The sheet cover of a welding ram is open at the top, and this part closes its front so that spatter stays out while cables still get in; 20 are needed a year. Seen from above with the ram's axis as datum, the cover's inside is a half round of 88.5 mm radius in front, with straight sides running 164 mm back, and a rubber grommet for a 70 mm hole in 1.5 mm sheet goes on the axis. The cover rises and falls by 400 mm past a fixed motor and its mounting, whose front lies 66 mm behind the axis and must not be touched, and the part bears no load but the cables.

It is a flat plate with one hole, so it is laser-cut from 1.5 mm DC01, which suits the grommet and welds easily to a sheet cover. The lid is painted after welding.

The outline follows the cover's inside with a radius of 88.4 mm. That leaves 0.1 mm all round, close enough to weld without filler bridging a gap, and the lid finds its own place.

The rear edge decides whether the ram can move. I end it 55 mm behind the axis, 11 mm short of the fixed mounting, so the lid passes it over the whole stroke. The space behind stays open for the motor.

The 70 mm hole is centred on the axis, which leaves 53 mm of sheet round the front and 20 mm behind.

The model, in build123d:

```python
"""Ram cover lid."""

from build123d import *

SHEET_T = 1.5
RAM_COVER_R = 88.5
RAM_LID_BACK, RAM_LID_HOLE = 55, 70
CUT = Mode.SUBTRACT
ON = (Align.CENTER, Align.CENTER, Align.MIN)


def disc(d, z0, z1, mode=Mode.ADD, at=(0, 0)):
    with Locations((*at, min(z0, z1))):
        Cylinder(d / 2, abs(z1 - z0), align=ON, mode=mode)


def nose_outline(radius, rear):
    with BuildSketch() as outline:
        with BuildLine():
            ThreePointArc((-radius, 0), (0, -radius), (radius, 0))
            Polyline((radius, 0), (radius, rear), (-radius, rear), (-radius, 0))
        make_face()
    return outline.sketch


with BuildPart() as lid:
    extrude(nose_outline(RAM_COVER_R - 0.1, RAM_LID_BACK), -SHEET_T)
    disc(RAM_LID_HOLE, -SHEET_T, 0, CUT)

result = lid.part
```
